The ball screw of a buoyancy drive pushes on its thrust bearing through a shoulder that is cut by the ball grooves, so it touches unevenly. Something must spread that push, up to 18.5 kN, over the bearing's inner ring. The screw is 25 mm in diameter with a 20 mm journal, and the inner ring's face runs from 20 to 34.5 mm. The screw's end is machined to suit any thickness from 3 to 8 mm. It all turns together slowly, in dry air with grease; 20 sets are built each year.

The shoulder offers at most a band from 20 to 25 mm, which is 177 mm² and over 100 MPa before the grooves take their share. Pressed straight on the bearing, that would load its ring in patches.

A plain ring of 42CrMo4 evens it out. It is 30 mm outside, so it rests wholly on the inner ring's face and stays 2.25 mm inside its edge. With the chamfers off, the contact is 365 mm², and 18.5 kN gives 51 MPa.

I make it 5 mm thick. The ring stands only 2.5 mm beyond the screw, half its thickness, so it bends very little.

The ring is turned, and its bore reamed to 20 mm to centre on the journal. It is then parted off and faced parallel, because any wedge would tilt the bearing. Both outer edges have 0.3 mm chamfers. Dry, greased surroundings need no coating.

The part in build123d (millimetres):

```python
"""Backing ring. Spreads the thrust from the ball screw's grooved shoulder over the bearing's inner ring."""

from typing import NamedTuple
from build123d import *

DOWN = (Align.CENTER, Align.CENTER, Align.MAX)


def sink(places, d, depth, above=0):
    """Round pockets under the places, in the piece that is being built."""
    with Locations(*[place * Pos(0, 0, above) for place in places]):
        Cylinder(d / 2, depth + above, align=DOWN, mode=Mode.SUBTRACT)


def drill(holes):
    for hole in holes:
        sink(hole.places, hole.d, hole.depth)
        if hole.thread:
            sink(hole.places, hole.thread, hole.thread_depth)
        if not hole.flat:
            with Locations(*[place * Pos(0, 0, -hole.depth) for place in hole.places]):
                Cone(0, hole.d / 2, 0.3 * hole.d, align=DOWN, mode=Mode.SUBTRACT)
        if hole.countersink:
            with Locations(*hole.places):
                Cone(0, hole.countersink / 2, hole.countersink / 2, align=DOWN, mode=Mode.SUBTRACT)


class Turned(NamedTuple):
    """A piece turned about X: outside and bore as (x, diameter) with x rising; grooves as (x, width, root diameter)."""
    outside: list
    bore: list = []
    grooves: list = []


def half_section(shape):
    bore = shape.bore or [(shape.outside[0][0], 0), (shape.outside[-1][0], 0)]
    with BuildSketch() as section:
        Polygon(*[(x, d / 2) for x, d in bore + shape.outside[::-1]], align=None)
        for x, width, root in shape.grooves:
            with Locations((x, root / 2)):
                Rectangle(width, 10, align=Align.MIN, mode=Mode.SUBTRACT)
    return section.sketch


JOURNAL_D = 20
BEARING_FORE = 6
SCREW_SHOULDER = BEARING_FORE + 5
BACKING_RING = Turned([(BEARING_FORE, 29.4), (BEARING_FORE + 0.3, 30), (SCREW_SHOULDER - 0.3, 30), (SCREW_SHOULDER, 29.4)], [(BEARING_FORE, JOURNAL_D), (SCREW_SHOULDER, JOURNAL_D)])
shape = BACKING_RING
holes = ()

with BuildPart() as piece:
    revolve(half_section(shape), Axis.X)
    drill(holes)

result = piece.part
```
